Wet plastic parts are dried in a box-shaped vacuum chamber. This is one of its two side walls.

- It is welded between a front flange and a back plate, whose facing sides are 400 apart, and between floor and roof plates 460 apart.
- Inside, the pressure falls to 1 mbar; outside is the atmosphere. The chamber is pumped down about 18 times an hour.
- The wall runs at up to 80 °C and meets steam. A stick-on heater mat, 340 x 400, needs a flat outside.
- The inside must not hold water or give off gas.
- 40 a year.

A flat wall under vacuum is a plate pressed in by 0.101 MPa. I choose 304L, which keeps its resistance to steam beside the welds, and cut it by laser to 400 x 460.

Thickness is the real choice. With welded edges, the highest stress is about 0.365 x 0.101 x 400² / t². At 10 mm that is 59 MPa, roughly a third of the 170 MPa yield, which suits a load that repeats all day. At 6 mm it would be 164 MPa, practically at yield.

Ribs would allow thinner plate, but they would take the place of the heater mat and add welds that could distort the wall.

The plate has no holes or folds. All ports go elsewhere, so each side has only its four edge welds to leak. It is electropolished after welding.

The part in FreeCAD (millimetres):

```python
"""Chamber side plate."""

import FreeCAD as App
import Part
from FreeCAD import Vector

ROOM_H = 460
ROOM_D = 420
WALL_T = 10
MOUTH_T = 20

plate = Part.makeBox(WALL_T, ROOM_D - MOUTH_T, ROOM_H,
                     Vector(-WALL_T / 2, MOUTH_T, -ROOM_H / 2))

result = plate
Part.show(result)
```
